- Keeps hands from the belt pinion under a turning fork.
- Datum: the underside of the fork's 8 mm base plate, and the pinion's axis.
- The pinion is 56 across its flanges and reaches 31.5 below the plate. It moves 3 either way along the belt to set the tension.
- The belt runs inward to a fixed pulley, 253.5 in diameter, whose axis is 332 away. It spreads to 58 each side of the centreline at 92 from the pinion.
- The fixed pulley's deck reaches within 192 of the pinion's axis.
- At the lowest lift position the base's covers come within 69 of the plate.
- Must come off from below for belt changes. Load: a hand's push.
- 1,000 a year.

A hand gets caught where the belt runs onto the pinion, so that stretch gets a trough from below. I laser-cut and bend it from 1.5 mm DC01 and powder-coat it: one blank, six bends, no welds.

The trough is 121 wide inside, which clears the belt by 2 to 3 on each side at its wide end. It is 34 deep, 2.5 below the pinion, and leaves about half the room above the covers. It starts 92 inward of the pinion's axis and ends 40 outward, past the flange even with the belt tightened.

Flanges of 31.5 turn out along the top, with four M4 holes, so it drops off from below.

A flap 33 high, bent up from the trough's floor, closes each end. Without the outer one the pinion would lie about 12 inside a gap 34 high. Without the inner one, where the belt has to enter, a hand would fit between its two runs, with the pinion's flange only 64 away.

The outer flap is 113 wide and leaves 4 at each wall, too little for a finger. The inner one is 101 wide and leaves 10 at each wall, where the belt runs through with 2 to 3 on each side. These gaps are open at the top, so the guard still drops off from below. ISO 13857 asks for 80 between a slot that wide and the danger; the belt meets the pinion over 95 further in.

The belt's gaps set the trough's width. In a trough 140 wide the inner flap would also need a strip outside each run of the belt, only 7.5 wide, and some 20 N at its tip would bend it. Here the walls close that side.

CAD program (build123d, mm):

```python
"""Nip guard. Under the fork, round the turn pinion.
The pinion's axis is at x = 332, y = 0, and the plate's underside at z = 352; x runs outward from the fixed pulley's axis, z up."""

from typing import NamedTuple
from build123d import *

AHEAD = Vector(1, 0, 0)
LEFT = Vector(0, 1, 0)
UP = Vector(0, 0, 1)
BOTH = (1, -1)
CUT = Mode.SUBTRACT
CLEARANCE = {3: 3.4, 4: 4.5, 5: 5.5, 6: 6.6, 8: 9, 10: 11, 12: 13.5}  # ISO 273 medium
SUNK_HEAD = 2.24  # ISO 10642, times the thread
LID_T = 1.5
PLATE_Z = (352, 360)
NIP_X, NIP_HALF, NIP_Z = (240, 372), 60.5, 318
NIP_EDGE = 92  # of the flanges
FLAP_HALF = (50.5, 56.5)  # the inner flap leaves 10 at each wall for the belt


def outline(*corners):
    """A closed sketch through corners (u, v) or (u, v, radius)."""
    with BuildSketch(mode=Mode.PRIVATE) as sketch:
        Polygon(*[corner[:2] for corner in corners], align=None)
        for radius in sorted({corner[2] for corner in corners if len(corner) > 2}):
            fillet([sketch.vertices().sort_by_distance((*c[:2], 0))[0] for c in corners if c[2:] == (radius,)], radius)
    return sketch.sketch


def mirrored(*half):
    """Corners of one half, followed by their mirror images about u = 0."""
    return [*half, *[(-corner[0], *corner[1:]) for corner in reversed(half)]]


def folded(t, radius, *corners):
    """The section of bent sheet: one face runs through the corners, and the metal lies to its left."""
    points = [Vector(*corner) for corner in corners]
    lefts = [UP.cross(b - a).normalized() for a, b in zip(points, points[1:])]
    near, far = [], []
    for point, before, after in zip(points, [lefts[0], *lefts], [*lefts, lefts[-1]]):
        other = point + (before + after) * (t / (1 + before.dot(after)))
        turn = before.cross(after).Z
        radii = [(), ()] if abs(turn) < 1e-9 else [(radius + t,), (radius,)][::1 if turn > 0 else -1]
        near.append((point.X, point.Y, *radii[0]))
        far.append((other.X, other.Y, *radii[1]))
    return outline(*near, *reversed(far))


def along_x(sketch, start, end, mode=Mode.ADD):
    """Extrudes a (y, z) sketch."""
    extrude(Plane.YZ.offset(min(start, end)) * sketch, abs(end - start), dir=AHEAD, mode=mode)


def along_y(sketch, start, end, mode=Mode.ADD):
    """Extrudes an (x, z) sketch."""
    extrude(Plane.XZ.offset(-min(start, end)) * sketch, abs(end - start), dir=LEFT, mode=mode)


def turned(*corners, mode=Mode.ADD):
    """Revolves (diameter, z) corners about Z."""
    revolve(Plane.XZ * outline(*[(corner[0] / 2, *corner[1:]) for corner in corners]), Axis.Z, mode=mode)


def facing(at, way, x_dir=None):
    """The place whose z axis points that way."""
    way = Vector(way)
    return Plane(origin=at, z_dir=way, x_dir=x_dir or (AHEAD if abs(way.X) < 1e-9 else UP.cross(way))).location


class Screws(NamedTuple):
    """A pattern of like screws: seats are where the heads bear, out is the way the heads point."""
    kind: str
    d: int
    length: int
    out: Vector
    seats: list

    def places(self):
        return [facing(seat, self.out) for seat in self.seats]

    def side(self, s):
        """The pattern as drawn (1), or mirrored to the right side (-1)."""
        return self._replace(out=Vector(self.out.X, s * self.out.Y, self.out.Z), seats=[(x, s * y, z) for x, y, z in self.seats])


def drilled(screws, *corners):
    with BuildPart(mode=Mode.PRIVATE) as cutter:
        turned((0, corners[0][1]), *corners)
    with Locations(*screws.places()):
        add(cutter.part, mode=CUT)


def clear(*patterns):
    """Clearance holes."""
    for screws in patterns:
        d, head, end = CLEARANCE[screws.d], SUNK_HEAD * screws.d, -screws.length
        mouth = [(head, 0), (d, (d - head) / 2)] if screws.kind == "Countersunk" else [(d, 0.5)]
        drilled(screws, *mouth, (d, end), (0, end))


def level(z, spots):
    return [(x, y, z) for x, y in spots]


def pairs(*spots):
    """Each (x, y) on the left and on the right."""
    return [(x, s * y) for x, y in spots for s in BOTH]


NIP_SCREWS = Screws("Button", 4, 8, -UP, level(PLATE_Z[0] - LID_T, pairs((NIP_X[0] + 15, NIP_EDGE - 10), (NIP_X[1] - 15, NIP_EDGE - 10))))

z = PLATE_Z[0]
with BuildPart() as part:
    along_x(folded(LID_T, 2, *mirrored((NIP_EDGE, z), (NIP_HALF, z), (NIP_HALF, NIP_Z))), *NIP_X)
    for end, way, half in zip(NIP_X, BOTH, FLAP_HALF):  # the floor's ends turn up as flaps
        root, face = end + way * 4, end + way * LID_T
        along_x(outline(*mirrored((half + LID_T, NIP_Z + 1), (half + LID_T, NIP_Z - 5))), end, root, CUT)  # leaves a relief on each side of the bend
        along_y(folded(LID_T, 2, *[(root, NIP_Z), (face, NIP_Z), (face, z - 1)][::way]), -half, half)
    clear(NIP_SCREWS)

result = part.part
```
